- Cross member near the top of a powered shank. It ties the side plates together and holds the upper ends of the ankle cuff's slide.
- Datum: the middle between the plates.
- Side plates: 95 mm apart, with countersunk holes for M5 at 33 mm before and behind the middle. The inner plate has an upright slot for the cuff, 26 mm wide about the middle, which runs past the whole height of this member.
- Two hardened guide rods, 16 h6, upright, 30 mm to each side. They must be parallel and must not creep.
- Two upright 8 mm spring rods, 8 mm before and behind the middle.
- Cover skins lie against it 40.5 mm before and behind, each held by one M4 screw in the middle.
- A 3.3 mm sensor lead with its plug already on passes 14.5 mm inboard and 28 mm forward, in a grommet for an 8 mm hole.
- Load: 2.2 kN on each guide rod, one forward and one back, changing over each stride.
- Left and right legs, 40 pieces a year.

Because the rods must be parallel, their two bores are reamed in one set-up in a solid block of 6061, milled to 95 x 81 x 20 mm. It fills the space between plates and skins, so it squares the shank as well.

In 20 mm of height each rod presses with 2200 / (16 x 19) = 7.2 MPa, which aluminium stands. An M5 set screw from each end face holds its rod; 9.5 mm of metal there gives it enough thread. The outer plate then covers its screw. The inner plate's slot leaves the other one open, so both go in with thread lock, which alone keeps that one from working out.

Two M5 threads in each end, 66 mm apart, carry the twist from the rods: 2.2 kN x 60 mm = 132 N m, or about 700 N a screw.

The lead can't be threaded through a hole with its plug on, so a 6 mm slot runs from the edge into the 8 mm hole. The slot is cut at front and back, and the guide rods' bores are chamfered at both ends, so one piece fits either leg.

The model, in build123d:

```python
"""Shank upper member, as it lies in the right leg: x outward, y forward, z up from its mid-height.

The middle between the plates is at x = -73.5, not at the origin.
"""

from build123d import *

X, Y, Z = Vector(1, 0, 0), Vector(0, 1, 0), Vector(0, 0, 1)
CUT = Mode.SUBTRACT


def grid(us, vs):
    return [(u, v) for u in us for v in vs]


def both(offset, middle=0):
    return (middle - offset, middle + offset)


LEAD_IN = 0.5
SHANK_L = 355
LINK_T = 10
LINK_STEP = 16
LINK_GAP = 95
SHANK_W = 84
LINK_X = (-LINK_STEP - LINK_T - LINK_GAP, -LINK_STEP - LINK_T)  # between a link's plates
LINK_MID = sum(LINK_X) / 2
SKIN_T, SKIN_GAP, MEMBER_T = 1, 0.5, 20
SHANK_CORE = SHANK_W / 2 - SKIN_GAP - SKIN_T
SHANK_MEMBER_Z = (-70, MEMBER_T / 2 - SHANK_L)
SHANK_SCREW_Y = 33
LEAD_HOLE = 8
LEAD_SLOT = 6
SHANK_LEAD_AT = (-88, 28)
SLIDE_ROD_D = 16
SLIDE_ROD_X = both(30, LINK_MID)
ANKLE_SLIDE = dict(rods=grid(SLIDE_ROD_X, [0]), springs=grid([LINK_MID], both(8)), x=(-120, -27), w=40, z=(-80, 20), members=SHANK_MEMBER_Z)
SPRING_ROD_D = 8


def on_x(x, points):
    return [(x, u, v) for u, v in points]


def on_z(z, points):
    return [(u, v, z) for u, v in points]


def facing(point, way, x_way=None):
    """A place whose z points along way."""
    return Location(Plane(origin=point, x_dir=x_way or (Z if abs(way.Z) < 0.01 else way.cross(Y)), z_dir=way))


def span(us, vs, radius=0, mode=Mode.ADD):
    """A rectangle between two pairs of limits."""
    with Locations((sum(us) / 2, sum(vs) / 2)):
        if radius:
            RectangleRounded(abs(us[1] - us[0]), abs(vs[1] - vs[0]), radius, mode=mode)
        else:
            Rectangle(abs(us[1] - us[0]), abs(vs[1] - vs[0]), mode=mode)


def discs(points, d, mode=Mode.ADD):
    with Locations(*points):
        Circle(d / 2, mode=mode)


def block(xs, ys, zs, mode=Mode.ADD):
    with Locations((sum(xs) / 2, sum(ys) / 2, sum(zs) / 2)):
        Box(abs(xs[1] - xs[0]), abs(ys[1] - ys[0]), abs(zs[1] - zs[0]), mode=mode)


def boss(points, way, d, length, mode=Mode.ADD):
    with Locations(*[facing(point, way) for point in points]):
        Cylinder(d / 2, length, align=(Align.CENTER, Align.CENTER, Align.MIN), mode=mode)


def drill(points, face, d, depth):
    """Holes into the face that looks along face; a thread is drawn at its major diameter."""
    boss(points, -face, d, depth, CUT)


def cone_mouth(points, face, d):
    with Locations(*[facing(point, -face) for point in points]):
        Cone(d / 2, d / 2 - min(d / 2 - 1, 7), min(d / 2 - 1, 7), align=(Align.CENTER, Align.CENTER, Align.MIN), mode=CUT)


def seat(points, face, d, depth):
    """A bore that fits, with its lead-in."""
    drill(points, face, d, depth)
    cone_mouth(points, face, d + 2 * LEAD_IN)


def through_seat(points, face, d, depth):
    """The same with a lead-in at both ends, for a piece that serves either way up."""
    seat(points, face, d, depth)
    cone_mouth([Vector(point) - face * depth for point in points], -face, d + 2 * LEAD_IN)


half_width = SHANK_CORE
screw_y = SHANK_SCREW_Y
slide = ANKLE_SLIDE
lead = SHANK_LEAD_AT

with BuildPart() as member:
    block(LINK_X, both(half_width), both(MEMBER_T / 2))
    through_seat(on_z(MEMBER_T / 2, slide["rods"]), Z, SLIDE_ROD_D, MEMBER_T)
    drill(on_z(MEMBER_T / 2, slide["springs"]), Z, SPRING_ROD_D + 0.1, MEMBER_T)
    for x, y in slide["rods"]:
        drill([(LINK_X[x > LINK_MID], y, 0)], X if x > LINK_MID else -X, 5, SLIDE_ROD_X[0] - LINK_X[0])
    for x, way in zip(LINK_X, (-1, 1)):
        drill(on_x(x, grid(both(screw_y), [0])), X * way, 5, 14)
        drill([(LINK_MID, way * half_width, 0)], Y * way, 4, 11)
    if lead:
        with BuildSketch(Plane.XY.offset(-MEMBER_T / 2)):  # the lead is laid in from the edge
            discs(grid(lead[:1], both(lead[1])), LEAD_HOLE)
            for y in both(lead[1] + half_width / 2):
                span(both(LEAD_SLOT / 2, lead[0]), both(half_width / 2, y))
        extrude(amount=MEMBER_T, mode=CUT)

result = member.part
```
